- Last gear in the drive of a six-legged toy; it turns the crank shaft that moves all the legs.
- Shaft: 2.5 mm steel, 2.0 mm over a flat. Along it, from the gearbox's centre, the flat ends in a shoulder at 1.45 mm, and the end of a crank's hub, 4.0 mm in diameter, stands at 3.55 mm.
- Driving pinion: 9 teeth, module 0.4, 20°, shifted out by 0.3 module, axis 6.4 mm away, from 0.9 to 3.75 mm along the shaft.
- A circuit board lies 5.3 mm above the shaft's axis.
- 8.1 mN m at stall, up to 34 turns a second, reversing, with shocks when the toy kicks itself over.
- Greased; 100,000 a year.

Centre distance and module fix the tooth count: 2 × 6.4/0.4 = 32 teeth in the pair, less the pinion's 9, leaves 23. I shift the wheel in by as much as the pinion is shifted out, which keeps the centres at 6.4 mm and the tip radius at 4.9 mm, under the board.

At stall the teeth carry 8.1/4.6 = 1.8 N. On a 1.5 mm face with a form factor of 0.3 that is about 10 MPa at the root, so acetal has plenty in hand for the kicks.

A 4 mm hub lengthens the gear to 2.1 mm and fills the space between shoulder and crank. The bore has a matching flat to carry the torque and is 0.07 mm undersize, so the gear presses on to the shoulder and stays.

It is moulded with teeth and hub in one insert. The gate is on the face that meets the crank, so it sits in a well 0.5 mm deep, where its stub can't hold the two apart.

The model, in CadQuery:

```python
"""Output gear. Pressed on, hub first, as far as the shoulder at the end of the shaft's long flat.

The face at z = 0 meets the crank's hub, 3.55 mm from the gearbox's centre; z runs toward that centre.
"""

import math
import cadquery as cq

DRAFT = 1.0  # degrees
SHAFT_GRIP = 0.07  # of acetal on the crank shaft, whose flats carry the torque
LEAD_IN = 0.3
OUTPUT_MODULE = 0.4  # the last stage takes the shocks of the kicks
PRESSURE, SHIFT, BACKLASH = 20.0, 0.3, 0.05
OUTPUT_TEETH = 23
FACE_W = 1.5
GATE_WELL_R, GATE_WELL_D, GATE_WELL_DEPTH = 2.4, 1.5, 0.5  # sinks the gate's stub in a wheel's thrust face
SHAFT_D = 2.5
SHAFT_FLAT = 0.75
HUB_D = 4.0
OUTPUT_L = 2.1


def d_hole(mouth, floor):
    """A press seat for the crank shaft, with its flat toward +x and a lead-in."""
    r, flat = (SHAFT_D - SHAFT_GRIP) / 2, SHAFT_FLAT - SHAFT_GRIP / 2
    bore = (
        cq.Workplane("XZ")
        .polyline([(0, floor), (r, floor), (r, mouth - LEAD_IN), (r + LEAD_IN, mouth), (0, mouth)])
        .close()
        .revolve(360, (0, 0), (0, 1))
    )
    beyond_flat = (
        cq.Workplane("XZ")
        .polyline([(flat + LEAD_IN, mouth), (flat, mouth - LEAD_IN), (flat, floor), (SHAFT_D, floor), (SHAFT_D, mouth)])
        .close()
        .extrude(SHAFT_D, both=True)
    )
    return bore.cut(beyond_flat)


def half_tooth(teeth, shift, r, module):
    """Half the angle that an involute tooth spans at radius r, in radians."""
    involute = lambda a: math.tan(a) - a
    pitch, alpha = module * teeth / 2, math.radians(PRESSURE)
    thickness = module * (math.pi / 2 + 2 * shift * math.tan(alpha)) - BACKLASH / 2
    return thickness / (2 * pitch) + involute(alpha) - involute(math.acos(min(1, pitch * math.cos(alpha) / r)))


def spur(teeth, width, module):
    """A spur wheel with a tooth on +x, its profile shifted in."""
    tip = module * (teeth / 2 + 1 - SHIFT)
    root = module * (teeth / 2 - 1.25 - SHIFT)
    base = module * teeth / 2 * math.cos(math.radians(PRESSURE))
    middle = (base + tip) / 2

    def at(r, side, k):
        angle = 2 * math.pi * k / teeth + side * half_tooth(teeth, -SHIFT, r, module)
        return r * math.cos(angle), r * math.sin(angle)

    gear = cq.Workplane("XY").moveTo(*at(root, -1, 0))
    for k in range(teeth):
        if k:
            gear = gear.lineTo(*at(root, -1, k))
        gear = (
            gear.lineTo(*at(base, -1, k))
            .threePointArc(at(middle, -1, k), at(tip, -1, k))
            .lineTo(*at(tip, 1, k))
            .threePointArc(at(middle, 1, k), at(base, 1, k))
            .lineTo(*at(root, 1, k))
        )
    return gear.close().extrude(width)


hub = cq.Workplane("XY", origin=(0, 0, FACE_W)).circle(HUB_D / 2).extrude(OUTPUT_L - FACE_W, taper=DRAFT)
gate_well = cq.Workplane("XY", origin=(GATE_WELL_R, 0, 0)).circle(GATE_WELL_D / 2).extrude(GATE_WELL_DEPTH, taper=10)

result = (
    spur(OUTPUT_TEETH, FACE_W, OUTPUT_MODULE)
    .union(hub)
    .cut(d_hole(OUTPUT_L, 0))
    .cut(gate_well)
)
```
